A patient under laser treatment holds a cord with a magnetic key on its end; pulling the key off the cart's column stops the machine. This part covers the switch behind the key and shows where the key goes.

Requirements, with z measured outward from the column's front ring:
- The ring's flat face is Ø134. A hub Ø59.7 rises from it to z = 7.3.
- The switch, Ø20, ends at z = 7.5 on the same axis. Nothing magnetic may lie between it and the key, and as little as possible of anything else.
- The key's foot is Ø24 and must find its place by feel.
- The hub has a Ø3.2 socket in its left side at z = 3.5, 1.3 deep, for locking.
- Must come off from the front with one small tool, to change the switch.
- Visible, white, wiped with disinfectant. 120 needed yearly.

A round, non-magnetic cover in small numbers suits turning from ABS bar, then painting. A mould would not pay at 120 a year.

The disc is Ø98 and 11 mm high with a 4 mm rounded edge. A recess Ø60 and 7.5 deep drops over the Ø59.7 hub and centres the disc. In front, a dimple tapers from Ø28 to Ø25 over 1.5 mm and guides the Ø24 foot home. Only 2 mm of plastic is left between key and switch there, enough to close the front.

One M3 thread runs in from the left at z = 3.5, through the 19 mm rim. Its set screw reaches the hub's socket and keeps the disc from lifting or turning. The long thread suits soft ABS, and the screw lies below the surface. Easing it frees disc and switch from the front.

The part in OpenSCAD (millimetres):

```openscad
// Front disc.

$fn = 192;

DISC_D = 98;
DISC_HIGH = 11;
DIMPLE_D = 28;
KEY_SKIN = 2;
DISC_HUB = 60;

Z_KEY_SWITCH = DISC_HIGH - 1.5 - KEY_SKIN;
DISC_LOCK = [-DISC_D / 2, 0, 3.5];
LOCK_D = 3;
LOCK_DEPTH = (DISC_D - DISC_HUB) / 2 + 0.5;
HUB_CHAMFER = 0.5;
RIM_R = 4;
eps = 0.1;

// Half the section of the disc, from corners [radius, z].
module section() {
    polygon([
        [0, Z_KEY_SWITCH],
        [DISC_HUB / 2, Z_KEY_SWITCH],
        [DISC_HUB / 2, HUB_CHAMFER],
        [DISC_HUB / 2 + HUB_CHAMFER, 0],
        [DISC_D / 2, 0],
        for (a = [0 : 5 : 90])
            [DISC_D / 2 - RIM_R + RIM_R * cos(a), DISC_HIGH - RIM_R + RIM_R * sin(a)],
        [DIMPLE_D / 2, DISC_HIGH],
        [(DIMPLE_D - 3) / 2, DISC_HIGH - 1.5],
        [0, DISC_HIGH - 1.5]
    ]);
}

difference() {
    rotate_extrude() section();

    translate(DISC_LOCK)
        rotate([0, 90, 0])
            translate([0, 0, -eps])
                cylinder(d = LOCK_D, h = LOCK_DEPTH + eps);
}
```
